This housing encloses the spur gears under a lapping machine's plates and carries the whole drive, about 1.8 t by estimate. We build 60 a year.

Datum: plate axis, z = 0 on four legs at x = -180 and 230, y = ±320, with M16 screws. A dowelled lid at z = 164 holds the spindle and, at x = 320, the countershaft.

Inside, a wheel 504 mm across turns on the axis at z = 30 to 70. Above it a 408 mm wheel meshes with a pinion 248 across at x = 320, z = 100 to 146. A 104 mm pinion at x = -296 drives the 504 mm wheel. With its end screw it reaches z = 82, and it comes up through the floor with its reducer, whose adapter must be located there. A 112 mm coupling passes the floor at x = 320. On the axis a shaft passes it, and a nut 105 mm across reaches down into it.

Two reducers hang beneath on adapters. A third rides on its shaft and pulls with 3.1 kN on a pin at (-87, 186).

Teeth are greased and their backlash checked with the lid on.

Wheels, pinions and hanging reducers call for a stiff box with seats at several places. Cast iron gives it in one piece. Foam patterns are lost with each casting and suit a few pieces; at 60 a year a lasting one pays, so each is cast in sand from a resin pattern, with cores for the room and for the recess under the rim. The walls are drawn without draft; before the pattern is made they need 1°, leaning outward so that the gears keep their gaps. Only rim, pads and pilot are milled.

The plan is pear-shaped and follows the gears, 6 mm clear of the larger wheel and 9 mm of the large pinion. A 120 mm pocket houses the small one.

Walls are 14 mm, and 11 mm round the pocket; the rim widens to 30 mm for lid screws and dowels. The floor's 116 mm port passes the small pinion, and as a pilot it sets that mesh. A 124 mm port clears the coupling by 6 mm, and another on the axis clears the nut by 9.5 mm.

The ears are 35 mm thick and reach 122 mm from the wall to the leg: 4,410 x 122 / (90 x 35²/6) = 29 MPa, before counting their 12 mm gussets.

A 96 x 50 mm window shows the teeth, and two drilled bosses lead grease to them.

The part in CadQuery (millimetres):

```python
"""Gear case."""

import cadquery as cq
from math import acos, cos, degrees, radians, sin

CAST_R = 6
TIGHT = 0.02
BEARER_X = (-180, 230)
LEG_Y = 320
LEGS = [(x, y) for x in BEARER_X for y in (-LEG_Y, LEG_Y)]
MODULE = 4
COUNTER_X = 320
LOWER_TEETH = (60, 100)
SUN_TEETH = (24, 124)
SUN_X, SUN_POCKET_D, SUN_POCKET_H, SUN_PORT_D = -MODULE * sum(SUN_TEETH) / 2, 120, 96, 116  # the small pinion's place, its pocket and its port
CASE_Z, CASE_FLOOR, CASE_H, CASE_WALL, CASE_RIM, CASE_R, LOBE_R = 341, 25, 164, 14, 30, 288, 163
CASE_PAD, CASE_RIM_T, CASE_PORT_D, WINDOW_AT, WINDOW_W, WINDOW_H, WINDOW_RIM = 3, 28, 124, (218, 88), 96, 50, 20
MAIN_ADAPTER = (110, 232)
SUN_ADAPTER = (-129, 106, 70)
MAIN_ADAPTER_SCREWS, SUN_ADAPTER_SCREWS = [(x, y) for x in (-62, 62) for y in (-210, 210)], [(x, y) for x in (-113, 90) for y in (-50, 50)]
TORQUE_R = 205
TORQUE_ANGLE = 115
SUN_WHEEL_Z = 371
LOWER_WHEEL_Z = 445
FACE_W = 40
GREASE_GAP = 3
EAR_T = 35
EAR_SEAT = EAR_T - 2
THREAD = {3: (3.4, 5.5, 2.5, 5.5, 2, 0.5), 4: (4.5, 7, 3, 7, 2.8, 0.7), 5: (5.5, 8.5, 4, 8, 3.5, 0.8), 6: (6.6, 10, 5, 10, 4, 1),
          8: (9, 13, 6, 13, 5.3, 1.25), 10: (11, 16, 8, 16, 6.4, 1.5), 12: (13.5, 18, 10, 18, 7.5, 1.75), 16: (17.5, 24, 14, 24, 10, 2),
          20: (22, 30, 17, 30, 12.5, 2.5), 24: (26, 36, 19, 36, 15, 3)}
CENTRE = [(0, 0)]
REAR = 90
FRONT = -90
SIDES = (-1, 1)


def polar(r, angle):
    return r * cos(radians(angle)), r * sin(radians(angle))


def circle_of(r, count, first=0, about=(0, 0)):
    return [(about[0] + x, about[1] + y) for x, y in (polar(r, first + 360 * k / count) for k in range(count))]


def shifted(points, dx):
    return [(x + dx, y) for x, y in points]


def block(x0, x1, y0, y1, z0, z1, r, plane="XY"):
    """A rectangle with corners of radius r, extruded from z0 to z1 of the plane."""
    profile = (
        cq.Sketch()
        .push([((x0 + x1) / 2, (y0 + y1) / 2)])
        .rect(x1 - x0, y1 - y0)
        .reset()
        .vertices()
        .fillet(r)
    )
    return cq.Workplane(plane).workplane(offset=z0).placeSketch(profile).extrude(z1 - z0)


def boss(d, z0, z1, at=CENTRE, plane="XY"):
    """Cylinders from z0 to z1 of the plane, to add or to drill with."""
    return cq.Workplane(plane).workplane(offset=z0).pushPoints(at).circle(d / 2).extrude(z1 - z0)


def turned(points, at, plane):
    """A profile of (radius, height) turned about the plane's normal at each point."""
    body = cq.Workplane("XZ").polyline(points).close().revolve(360, (0, 0), (0, 1)).val()
    return cq.Workplane(plane).pushPoints(at).eachpoint(lambda loc: body.moved(loc), True)


def blind(d, z0, z1, at=CENTRE, plane="XY"):
    """Holes from the face z0 down to z1 that end in the drill's point."""
    return turned([(0, z0), (d / 2, z0), (d / 2, z1), (0, z1 - 0.3 * d)], at, plane)


def tap(m, z0, z1, at=CENTRE, plane="XY", pitch=None):
    """Blind tapped holes from the face z0 down to z1; the core drill runs on by three pitches."""
    pitch = pitch or THREAD[m][-1]
    core = round(m - pitch, 1)
    end = z1 - 3 * pitch
    return turned([(0, z0), (m / 2, z0), (m / 2, z1), (core / 2, z1), (core / 2, end), (0, end - 0.3 * core)], at, plane)


def radial(angle, x=0):
    """The upright plane whose normal points outward at that angle."""
    return cq.Plane(origin=(x, 0, 0), xDir=(*polar(1, angle + 90), 0), normal=(*polar(1, angle), 0))


SLANT = degrees(acos((CASE_R - LOBE_R) / COUNTER_X))
LID_SCREWS = [polar(CASE_R - CASE_RIM / 2, a) for a in (80, 115, 155, 205, 245, 280)] + [
    (COUNTER_X + x, y) for x, y in (polar(LOBE_R - CASE_RIM / 2, a) for a in (-60, 0, 60))]
COUNTER, SUN_DRIVE, TORQUE_PIN = [(COUNTER_X, 0)], [(SUN_X, 0)], [polar(TORQUE_R, TORQUE_ANGLE)]
MESH_GREASE = [(0, CASE_R - 10, FRONT, SUN_WHEEL_Z + FACE_W / 2, MODULE * (SUN_TEETH[1] / 2 + 1)),
               (COUNTER_X, LOBE_R + 7, REAR, LOWER_WHEEL_Z + 14, MODULE * (LOWER_TEETH[0] / 2 + 1))]
LID_DOWELS = [polar(CASE_R - CASE_RIM / 2, 135), *circle_of(LOBE_R - CASE_RIM / 2, 1, -30, COUNTER[0])]
WINDOW_R = CASE_R - CASE_RIM + CASE_WALL + 7
WINDOW_SCREWS = [(WINDOW_AT[0] + u * (WINDOW_W + WINDOW_RIM) / 2, WINDOW_AT[1] + v * (WINDOW_H + WINDOW_RIM) / 2) for u in SIDES for v in SIDES]


def case_plan(inset, z0, z1):
    """The pear-shaped plan round wheels and pinions."""
    (ax, ay), (bx, by) = polar(CASE_R - inset, SLANT), polar(LOBE_R - inset, SLANT)
    return (
        cq.Workplane("XY")
        .workplane(offset=z0)
        .moveTo(ax, ay)
        .threePointArc((inset - CASE_R, 0), (ax, -ay))
        .lineTo(COUNTER_X + bx, -by)
        .threePointArc((COUNTER_X + LOBE_R - inset, 0), (COUNTER_X + bx, by))
        .close()
        .extrude(z1 - z0)
    )


def window_plan(margin):
    """The opening through which the teeth and their backlash are checked."""
    (u, v), w, h = WINDOW_AT, WINDOW_W / 2 + margin, WINDOW_H / 2 + margin
    return block(u - w, u + w, v - h, v + h, CASE_R - CASE_RIM, WINDOW_R, 10, radial(-SLANT))


def gear_case_casting():
    rim = CASE_H - CASE_RIM_T
    part = case_plan(CASE_RIM - CASE_WALL, CASE_PAD, rim).faces("<Z").edges().fillet(CAST_R)
    part = part.union(case_plan(0, rim, CASE_H))
    underside = part.faces("|Z").faces(">Z[1]").val()
    part = part.newObject(underside.innerWires()).edges().fillet(CAST_R)

    for x in BEARER_X:  # ears with their gussets
        gusset = (
            cq.Workplane("YZ")
            .workplane(offset=x - 6)
            .polyline([(22 - LEG_Y, 20), (LEG_Y - 22, 20), (LEG_Y - 22, EAR_T + 5), (180, rim + 10), (-180, rim + 10), (22 - LEG_Y, EAR_T + 5)])
            .close()
            .extrude(12)
            .edges("|X")
            .edges(">>Z[1]")
            .fillet(4)
        )
        part = part.union(block(x - 45, x + 45, -LEG_Y - 35, LEG_Y + 35, 0, EAR_T, 25)).union(gusset)

    part = (
        part
        # pads for the two adapters and the torque arm
        .union(block(BEARER_X[1], COUNTER_X + 85, -MAIN_ADAPTER[1], MAIN_ADAPTER[1], 0, EAR_T, 20))
        .union(block(SUN_X + SUN_ADAPTER[0], SUN_X + SUN_ADAPTER[1], -SUN_ADAPTER[2] - 4, SUN_ADAPTER[2] + 4, 0, CASE_FLOOR, 15))
        .union(boss(44, 0, CASE_PAD, TORQUE_PIN))
        .union(boss(SUN_POCKET_D + 22, CASE_PAD, SUN_POCKET_H + CASE_WALL, SUN_DRIVE))
        .union(window_plan(WINDOW_RIM))
    )

    room = case_plan(CASE_RIM, CASE_FLOOR, CASE_H).faces("<Z").edges().fillet(10)
    part = part.cut(room).cut(boss(SUN_POCKET_D, CASE_FLOOR, SUN_POCKET_H, SUN_DRIVE))
    for x, r, angle, z, tip in MESH_GREASE:
        part = part.union(boss(20, tip + GREASE_GAP, r, [(0, z - CASE_Z)], radial(angle, x)))
    return (
        part.cut(window_plan(0))
        .cut(boss(CASE_PORT_D, 0, CASE_FLOOR, CENTRE + COUNTER))
        .cut(boss(SUN_PORT_D, 0, CASE_FLOOR, SUN_DRIVE))
    )


casting = gear_case_casting()
part = (
    casting
    .cut(boss(6, CASE_R - CASE_RIM, WINDOW_R, WINDOW_SCREWS, radial(-SLANT)))
    .cut(tap(10, CASE_H, CASE_H - 18, LID_SCREWS))
    .cut(blind(10 - TIGHT, CASE_H, CASE_H - 20, LID_DOWELS))
    .cut(boss(THREAD[16][0], 0, EAR_T, LEGS))
    .cut(boss(THREAD[16][1] + 2, EAR_SEAT, EAR_T, LEGS))
    .cut(boss(12, 0, EAR_T, shifted(MAIN_ADAPTER_SCREWS, COUNTER_X)))
    .cut(boss(10, 0, CASE_FLOOR, shifted(SUN_ADAPTER_SCREWS, SUN_X)))
    .cut(boss(16, 0, CASE_FLOOR, TORQUE_PIN))
)
for x, r, angle, z, tip in MESH_GREASE:
    wall = radial(angle, x)
    part = part.cut(boss(4, tip, r, [(0, z - CASE_Z)], wall)).cut(tap(8, r, r - 7, [(0, z - CASE_Z)], wall, 1))

result = part
```
